In each finger of a prosthetic hand a 0.8 mm polyethylene tendon has to pass the middle joint at a steady lever of about 4 mm; this part carries it there and turns freely on the joint's 2 mm ground pin. It stands in a slot 1.8 mm wide, the tendon arrives with its centre 4.1 mm from the pin's axis, and a 1.5 mm keeper pin lies 6.3 mm from that axis. The tendon wraps it by 45° when the finger is straight and lifts off beyond about 45° of bend, with an overload pull of 380 N at most. Sweat and a little grease are present. Yearly need: 80.

Free running on a hardened pin suggests brass, turned, reamed and grooved in one chucking so that groove and bore are concentric.

The groove's root is 7.6 mm across, which puts the cord's centre at 4.2 mm. That is almost in line with the arriving tendon and gives the lever asked for. The rim is 8.8 mm across. The cord's outside reaches 4.6 mm from the axis, while the keeper pin begins at about 5.6 mm, so the cord passes between them.

At 1.6 mm wide the pulley has 0.2 mm of side play in its slot. A groove of 0.9 mm lets the cord lie without pinching and leaves flanges of 0.35 mm.

A 45° wrap at 380 N loads the bore with 2 x 380 x sin 22.5° = 291 N. On 2 x 1.6 mm that is 91 MPa, acceptable for a rare overload at low speed. The bore of 2.03 mm turns freely.

CAD program (build123d, mm):

```python
"""Joint pulley."""

from build123d import *

JOINT_PIN = (2, 12)
BUSH_BORE = JOINT_PIN[0] + 0.03
TENDON_D = 0.8
JOINT_R = 4.2
JOINT_PULLEY_D = 8.8
JOINT_PULLEY_W = 1.6
GROOVE = 0.9


def outline(corners):
    with BuildSketch() as s:
        Polygon(*[c[:2] for c in corners], align=None)
        for u, v, *r in corners:
            if r:
                fillet(s.vertices().sort_by_distance((u, v, 0))[0], r[0])
    return s.sketch


def turned(corners):
    """Revolves an outline in (r, z) about z."""
    revolve(Plane.XZ * outline(corners), Axis.Z)


def sheave(bore, d, width, root, groove, flare=0, off=0):
    """z = 0 in the groove, which lies off the middle by so much. A flared groove leads a slack cable back in."""
    def side(k):
        return [(bore / 2, k * width / 2 - off), (d / 2, k * width / 2 - off), *[(d / 2, k * (groove / 2 + flare))] * bool(flare), (d / 2 - flare, k * groove / 2), (root / 2, k * groove / 2)]

    return solid_of(side(-1) + side(1)[::-1])


JOINT_PULLEY = (BUSH_BORE, JOINT_PULLEY_D, JOINT_PULLEY_W, 2 * JOINT_R - TENDON_D, GROOVE)


def solid_of(profile):
    with BuildPart() as p:
        turned(profile)
    return p.part


result = sheave(*JOINT_PULLEY)
```
